This door closes the upper right side of a dicing saw's cabinet, over a frame 529 wide and 842 high whose face lies 25 behind the door's outer face. Sizes run from the lower outer corner at the hinged edge. The hinge axis is 7.5 in and 7.5 back, with hinges 94 and 694 up. A snap-in latch for 1.5 sheet needs an opening of 18.2 × 40.2 centred at 422 across and 757 up. To hold the door at 90°, a stay 250 long turns on the frame at 150 across and 37.7 back; its 7 mm runner head slides along the door's lower edge, 11 back. A neighbouring panel ends 2 below, and fixed panels end 2.5 short of the hinged edge. Behind the upper part sits a 90 W computer, and a fan in the far rear wall draws air past it. 200 doors a year, opened by hand.

A folded tray of DC01 sheet, 1.52 thick, suits both the snap-in latch and 200 a year, since laser and press brake need no tooling of their own. The leaf is 530.5 × 844. Flanges of 20 on all four sides stiffen it and stay 5 clear of the frame. Ears close the corners, and hinge lugs are welded inside before powder coating.

The stay's runner works in a slot in the lower flange, 7.3 wide. With the door shut the runner stands at 398.6; at 90° it has come to √(250² − 139²) − 37.7 + 15 = 185.1. The slot ends one head radius beyond that point, so its end is the door's stop. It keeps the door from opening further, not from swinging shut, so the door as drawn is not held at 90°. For that the stay's pivot on the frame must get a disc spring that brakes it with 0.5 N m. At 90° this holds the door with 0.5 × 177.6 / 207.8 = 0.43 N m, while a cabinet that leans 1° pulls the door's 6 kg shut with 6 × 9.8 × 0.26 × sin 1° = 0.27 N m.

Thirty-five slots of 30 × 5 near the top, on the hinged side, give about 50 cm² for the cooling air.

The part in CadQuery (millimetres):

```python
"""Upper door.

Z is the height above the floor; the door's lower edge lies at 756. WALL_Y, DEPTH and the first figure of VENT_CENTRE run back from the cabinet's front.
"""

from math import sqrt
import cadquery as cq

SHEET = 1.52
SLIM = 25.4
HALF, DEPTH, HEIGHT = 325, 950, 1600
DECK_Z = 756
WALL_Y, SEAM = 417, 2.5
FRAME_X = 300
PANEL_DEPTH = 20
PIVOT = 7.5
VENT, VENT_PITCH, VENT_COUNT, VENT_CENTRE = (30, 5), (40, 10), (5, 7), (528, 1515)
STAY_L = 250
STAY_SLOT_Y = 11
STAY_SLOT_W = 7.3
STAY_POST_X = 150
STAY_HEAD_D = 7

# The door's X runs from its hinged edge, its Y inward from its outer face.
UPPER_Y = WALL_Y + SEAM
WIDTH = DEPTH - UPPER_Y
LATCH = (422, 1513)
STAY_Y = HALF - FRAME_X + SLIM / 2


def flange(a, b, ear):
    """Folds the edge a to b of the panel's outer face inward, at an inner radius of one thickness. Ears close the corners."""
    a, b, up = cq.Vector(*a), cq.Vector(*b), cq.Vector(0, 1, 0)
    along, length = (b - a).normalized(), (b - a).Length
    t, setback = SHEET, 2 * SHEET
    outer, inner = 2 * t - 2 * t / sqrt(2), 2 * t - t / sqrt(2)
    bend = (
        cq.Workplane(cq.Plane(a + along * setback, up.cross(along), along))
        .moveTo(0, PANEL_DEPTH)
        .lineTo(0, 2 * t)
        .threePointArc((outer, outer), (2 * t, 0))
        .lineTo(3 * t, 0)
        .lineTo(3 * t, t)
        .lineTo(2 * t, t)
        .threePointArc((inner, inner), (t, 2 * t))
        .lineTo(t, PANEL_DEPTH)
        .close()
        .extrude(length - 2 * setback)
    )
    ears = (
        cq.Workplane(cq.Plane(a + along * (setback - ear), up.cross(along), along))
        .moveTo(0, 2 * t)
        .rect(t, PANEL_DEPTH - 2 * t, centered=False)
        .extrude(length - 2 * setback + 2 * ear)
    )
    return bend.union(ears)


# A panel with four flanges; those at the sides overlap the others.
door = (
    cq.Workplane("XY")
    .box(WIDTH - 4 * SHEET, SHEET, HEIGHT - DECK_Z - 4 * SHEET, centered=False)
    .translate((2 * SHEET, 0, DECK_Z + 2 * SHEET))
)
rim = [(WIDTH, 0, DECK_Z), (0, 0, DECK_Z), (0, 0, HEIGHT), (WIDTH, 0, HEIGHT)]
for k, ear in enumerate(2 * [SHEET - 0.25, 2 * SHEET]):
    door = door.union(flange(rim[k], rim[(k + 1) % 4], ear))

latch_hole = (
    cq.Workplane("XY")
    .box(2 * 9.1, SHEET, 2 * 20.1, centered=(True, False, True))
    .translate((LATCH[0], 0, LATCH[1]))
)
door = door.cut(latch_hole)

# The stay's far end runs in a slot in the door's lower flange.
when_shut = STAY_POST_X + sqrt(STAY_L ** 2 - (STAY_SLOT_Y - STAY_Y) ** 2)
when_open = sqrt(STAY_L ** 2 - (STAY_POST_X - STAY_SLOT_Y) ** 2) - STAY_Y + 2 * PIVOT
slot_start = when_open - STAY_HEAD_D / 2  # its end stops the open door
slot_end = when_shut + STAY_HEAD_D / 2 + 2
stay_slot = (
    cq.Workplane("XY")
    .box(slot_end - slot_start, STAY_SLOT_W, 2 * SHEET)
    .edges("|Z")
    .fillet(3)
    .translate(((slot_start + slot_end) / 2, STAY_SLOT_Y, DECK_Z))
)
door = door.cut(stay_slot)

vents = (
    cq.Workplane("XZ", origin=(VENT_CENTRE[0] - UPPER_Y, 0, VENT_CENTRE[1]))
    .rarray(*VENT_PITCH, *VENT_COUNT)
    .slot2D(*VENT)
    .extrude(-SHEET)
)
result = door.cut(vents)
```
